A hollow 15 mm spindle turns at up to 250 rpm in two preloaded angular contact bearings, and vacuum must enter it between them. This part sits on the spindle between the bearings' inner rings, which are 21 mm across outside, and turns with them. A fixed ring, 12 mm long, spaces the outer rings. It carries two PTFE seals for a 19 mm running surface, each 2.1 mm wide and centred 3.4 mm either side of the middle. The spindle has a 2.5 mm air hole at the middle, which may end up at any angle to this part. The bearings must keep the preload that they are sold with. Two hundred are needed a year.

Two things matter: a surface that the seals do not wear, and a length equal to the fixed ring's. I turn it from 420 stainless, harden it to 54 HRC and grind it to 19 mm where the seals run. The rubbing speed is only π × 0.019 × 250 / 60 = 0.25 m/s. Its ends are ground together with the fixed ring at 12 mm, so that the pair's preload stays as supplied.

The air passes a 2.5 mm cross hole at the middle. One of the two seals must cross it when the fixed ring is pushed on, and a sharp edge in hardened steel can cut the PTFE. So I round that edge by 0.3 mm and polish it after grinding. The rounding ends 0.8 mm short of the seals, where a sharp hole would end 1.1 mm short. Inside, a groove 2.5 mm wide leads the air round to the spindle's hole, so nobody has to line the two up. The groove leaves 1.2 mm of wall. The bore is 15.06 mm, which slides on by hand.

The model, in CadQuery:

```python
"""Inner spacer. Hardened, and ground where the seals run. Ground to length together with the air ring, so that the pair keeps the preload that it is sold with."""

import cadquery as cq

LEAD = 0.5
BEARING = (15, 32, 9, 21)  # 7002, a matched pair back to back: bore, outside, width, inner ring
AIR_RING = 12
AIR_GROOVE = (2.5, 1)
AIR_PLAY = 0.06
AIR_SEAL = (1.3, 0.8)
AIR_CROSS = 2.5
AIR_EDGE = 0.3  # rounds the mouth of the cross hole, which a seal crosses when the air ring is pushed on
RING_SHOULDER = 19


spacer = (
    cq.Workplane("XY")
    .cylinder(AIR_RING, RING_SHOULDER / 2)
    .rotate((0, 0, 0), (0, 0, 1), 90)  # turned, so that its seam lies clear of the cross hole
    .edges("%CIRCLE")
    .chamfer(LEAD)
    .cut(cq.Workplane("YZ").circle(AIR_CROSS / 2).extrude(RING_SHOULDER))
    .edges(">X")
    .fillet(AIR_EDGE)
    .cut(cq.Workplane("XY").cylinder(AIR_RING, (BEARING[0] + AIR_PLAY) / 2))
    .cut(cq.Workplane("XY").cylinder(AIR_GROOVE[0], BEARING[0] / 2 + AIR_SEAL[1]))
)

result = spacer
```
